A small gearbox in a window robot turns a motor down 22:1 in its first stage. Design the wheel of that stage. Heights in mm from the pinion's lower end.

- Worm: steel, two starts, right-handed, module 0.8, pitch diameter 8. Its axis is square to the wheel's, 22 away, at height 11.3.
- Pinion: bronze, 16 teeth of module 0.8, 14.4 across the tips, top at 12.7. The wheel must drive it, and both turn on a fixed 3 mm pin that runs on upwards.
- Room: an output gear turns below 7.9, a fixed boss lies above 14.3, and the housing leaves 38.5 across.
- Peak torque 0.5 N m, at up to 280 rpm, both ways.
- Grease for life; quiet running matters.
- 100,000 a year, put together without pressing or adjusting.

Acetal runs quietly on a steel worm. Two starts at 22:1 make 44 teeth, with a pitch diameter of 35.9 mm. The 5.6 mm width fits the room and carries the load: 0.5 N m gives 28 N at the teeth, or about 16 MPa at their roots.

The wheel takes the pinion's own teeth as its spline, in a blind socket 4.2 mm deep. It drops on without a press fit or key, and its 1.4 mm floor rests on the pinion's end. A cone leads the teeth in. The hole in the floor clears the pin by 0.2 mm all round, so only the pinion runs on it.

Rings cored from both sides leave a 2 mm web, so the blank stays flat as it shrinks. Its rim is 4 mm thick until the teeth are cut, and shrinks more than the web; it must be gated on the rim itself and packed well, as the web freezes first and would cut it off from a gate at the hub, or the hob may open voids in it. The helical teeth would have to be unscrewed from a mould. They are hobbed instead, with the blank held on its spline, so they run true to the pinion.

The part in build123d (millimetres):

```python
"""Worm wheel. Heights count from its lower face, which lies 8.5 above the pinion's lower end."""

import math
from build123d import *

def polar(r, angle):
    return r * math.cos(math.radians(angle)), r * math.sin(math.radians(angle))


WALL = 2
DRAFT = 1
FIT = 0.1
SPUR_M = 0.8
PINION_TEETH = 16
WORM_M = 0.8
WHEEL_TEETH = 44
WORM_STARTS = 2
WORM_D = 8
BACKLASH = 0.08
HELIX = math.degrees(math.asin(WORM_STARTS * WORM_M / WORM_D))
WHEEL_D = WORM_M * WHEEL_TEETH / math.cos(math.radians(HELIX))
WHEEL_LEAD = math.pi * WHEEL_D / math.tan(math.radians(HELIX))
WHEEL_W = 5.6
WHEEL_FLOOR = 1.4
WHEEL_WEB_R = (8.9, 14.8)
PIN_D = 3
CUT = Mode.SUBTRACT


def outline(*points, plane=Plane.XY):
    """A closed outline through (u, v) or (u, v, corner radius)."""
    with BuildSketch(plane) as sketch:
        with BuildLine():
            Polyline([p[:2] for p in points], close=True)
        make_face()
        for u, v, radius in (p for p in points if len(p) == 3):
            fillet(sketch.vertices().sort_by_distance((u, v, 0))[0], radius)
    return sketch.sketch


def profile(*points):
    """A half section through (radius, height)."""
    return outline(*points, plane=Plane.XZ)


def teeth(module, count, pitch_d=None, play=0):
    """Involute teeth, 20 degrees, one of them on +x; with play, the socket that takes them."""
    pitch = (pitch_d or module * count) / 2
    base, root, tip = pitch * math.cos(math.radians(20)), pitch - 1.25 * module + play, pitch + module + play
    involute = lambda r: math.degrees(math.sqrt((r / base) ** 2 - 1) - math.acos(base / r))
    half = lambda r: 90 / count - math.degrees((BACKLASH - play) / 2 / pitch) + involute(pitch) - involute(max(r, base))
    start = max(root, base)
    radii = (start, (start + tip) / 2, tip)
    with BuildSketch() as sketch:
        with BuildLine():
            for k in range(count):
                at = 360 * k / count
                for side in (-1, 1):
                    ThreePointArc(*[polar(r, at + side * half(r)) for r in radii])
                    if root < base:
                        Line(polar(root, at + side * half(root)), polar(base, at + side * half(base)))
                ThreePointArc(polar(tip, at - half(tip)), polar(tip, at), polar(tip, at + half(tip)))
                ThreePointArc(polar(root, at + half(root)), polar(root, at + 180 / count), polar(root, at + 360 / count - half(root)))
        make_face()
    return sketch.sketch


def prism(sketch, z0, z1, draft=DRAFT, mode=Mode.ADD):
    """The sketch at z0, drawn to z1; it narrows on the way by the draft."""
    faces = [Pos(0, 0, z0) * (f if f.normal_at().Z * (z1 - z0) > 0 else -f) for f in sketch.faces()]
    extrude(faces, amount=abs(z1 - z0), taper=draft, mode=mode)


def turned(*points, at=(0, 0), mode=Mode.ADD):
    """A half section revolved about an upright axis."""
    revolve(Pos(*at) * profile(*points), Axis((*at, 0), (0, 0, 1)), mode=mode)


def wheel_recesses():
    """The blind spline that takes the pinion's own teeth, its lead-in, and the rings that core the wheel from both sides."""
    (inner, outer), depth, tip = WHEEL_WEB_R, (WHEEL_W - WALL) / 2, SPUR_M * (PINION_TEETH + 2) / 2
    prism(teeth(SPUR_M, PINION_TEETH, play=FIT), 0, WHEEL_W - WHEEL_FLOOR, 0, CUT)
    turned((0, 0), (tip + 0.5, 0), (tip - 2, 0.9), (0, 0.9), mode=CUT)
    turned((0, 0), (PIN_D / 2 + 0.2, 0), (PIN_D / 2 + 0.2, WHEEL_W - 0.4), (PIN_D / 2 + 0.6, WHEEL_W), (0, WHEEL_W), mode=CUT)
    for face, floor in ((0, depth), (WHEEL_W, WHEEL_W - depth)):
        turned((inner, face), (inner + 0.1, floor, 0.5), (outer - 0.1, floor, 0.5), (outer, face), mode=CUT)


WHEEL_TWIST = 360 * WHEEL_W / WHEEL_LEAD

with BuildPart() as wheel:
    add(Solid.extrude_linear_with_rotation(teeth(WORM_M, WHEEL_TEETH, WHEEL_D).face(), (0, 0, 0), (0, 0, WHEEL_W), WHEEL_TWIST))
    wheel_recesses()

result = wheel.part
```
